Six of these sit in a small moulded plug and each grips one 0.5 mm square header pin. We need 1.8 million a year.

Datum is the plug's rear face, where the lead goes in. Each way is 1.45 square there, narrows by 0.5° a side and ends at 9.4. A 0.65 mouth then leads out to the front face at 10.1, and the pin comes in 4 mm from that face. One side of the way has a window 1.0 wide, from 6.1 to 8.4, to hold the contact against a tug on its lead. The lead is 24 AWG, 0.9 over its coat.

The ground way carries 1.83 A continuously, in air of 40 °C. The plug is pulled and refitted live a few times in its life, and must still make good contact after years of vibration.

The contact must be springy, conduct well and cost next to nothing, so it is stamped from 0.15 mm phosphor bronze and gold plated.

It is a channel 1.2 wide, 9.3 long. Two beams run on from its side walls and close to a gap of 0.22. The 0.5 pin spreads each by 0.14. With 2.6 free length and 0.75 width, that gives 3EI x 0.14 / 2.6³, about 0.55 N a side. The tips flare at 25° to guide the pin.

A lance, 0.6 wide and 2.8 long, leans out of the back by 6.4°. Its end at 6.2 catches the window's edge at 6.1. It is long to keep its strain down, yet may take a slight set on the way in; that is to be tried on samples.

At the rear, one pair of wings is crimped on the strands and a taller pair on the insulation. Notches part them from each other and from the box, so each can fold alone.

CAD program (CadQuery, mm):

```python
"""Contact. A channel, open toward +x; the server's pin spreads its two beams, and a lance holds it in the housing."""

from math import cos, radians, sin
import cadquery as cq

STRIP, CONTACT_R, CONTACT_W, CONTACT_H, BOX_H = 0.15, 0.3, 1.2, 9.3, 5.9
CRIMP_WINGS, CRIMP_NOTCH, BOX_FOOT = [(0, 1, 1.3), (1.5, 3.1, 1)], 0.5, 3.7  # from, to, height: for the insulation and for the strands
BEAM_W, BEAM_L, BEAM_LEAN, FLARE_L, FLARE = 0.75, 2.2, 8.9, 0.4, 25  # 0.55 N on each side of the pin
TONGUE_W, LANCE_W, LANCE_L, LANCE_ROOT, LANCE_RISE = 1, 0.6, 2.8, 9, 6.4  # a long lance, so that it springs back


def contact_wall():
    """The edge of one wall, as height over the back and z: two crimp wings, parted by notches from each other and from the box."""
    edge = [corner for start, end, high in CRIMP_WINGS for corner in ((CRIMP_NOTCH, start), (high, start), (high, end), (CRIMP_NOTCH, end))]
    return [*edge[1:], (CRIMP_NOTCH, BOX_FOOT), (CONTACT_W, BOX_FOOT)]


# Its wings are crimped on the lead, and are drawn open
half, middle = CONTACT_W / 2, (CONTACT_W - STRIP) / 2
throat = (middle - BEAM_L * sin(radians(BEAM_LEAN)), BOX_H + BEAM_L * cos(radians(BEAM_LEAN)))
tip = (throat[0] + FLARE_L * sin(radians(FLARE)), throat[1] + FLARE_L * cos(radians(FLARE)))

inside = (
    cq.Workplane("XY", origin=(STRIP - half, 0, 0))
    .box(2 * CONTACT_W, CONTACT_W - 2 * STRIP, BOX_H - 0.4, centered=(False, True, False))
    .edges("|Z and <X")
    .fillet(CONTACT_R)
)
walls = (
    cq.Workplane("XZ", origin=(-half, 0, 0))
    .polyline([(0, 0), *contact_wall(), (CONTACT_W, BOX_H), (0, BOX_H)])
    .close()
    .extrude(CONTACT_W, both=True)
)
channel = (
    cq.Workplane("XY", origin=(-half, 0, 0))
    .box(2 * CONTACT_W, CONTACT_W, BOX_H - 0.4, centered=(False, True, False))
    .edges("|Z and <X")
    .fillet(CONTACT_R + STRIP)
    .cut(inside)
    .intersect(walls)
)

path = [(middle, BOX_H - 0.5), (middle, BOX_H), throat, tip]
beam = (
    cq.Workplane("YZ", origin=(half, 0, 0))
    .polyline([(y + STRIP / 2, z) for y, z in path] + [(y - STRIP / 2, z) for y, z in path[::-1]])
    .close()
    .extrude(-BEAM_W)
)

tongue = (
    cq.Workplane("YZ", origin=(-half, 0, 0))
    .polyline([
        (-0.15, 0), (0.15, 0), (0.15, BOX_H - 0.4), (TONGUE_W / 2, BOX_H + 0.1), (TONGUE_W / 2, CONTACT_H),
        (-TONGUE_W / 2, CONTACT_H), (-TONGUE_W / 2, BOX_H + 0.1), (-0.15, BOX_H - 0.4),
    ])
    .close()
    .moveTo(0, LANCE_ROOT - LANCE_L / 2)
    .rect(LANCE_W, LANCE_L)
    .extrude(STRIP)
)

lance = (
    cq.Workplane("XY", origin=(0, 0, -LANCE_L))
    .box(STRIP, LANCE_W, LANCE_L + 0.05, centered=(True, True, False))
    .rotate((0, 0, 0), (0, 1, 0), LANCE_RISE)
    .translate((-middle, 0, LANCE_ROOT))
)

result = channel.union(beam).union(beam.mirror("XZ")).union(tongue).union(lance)
```
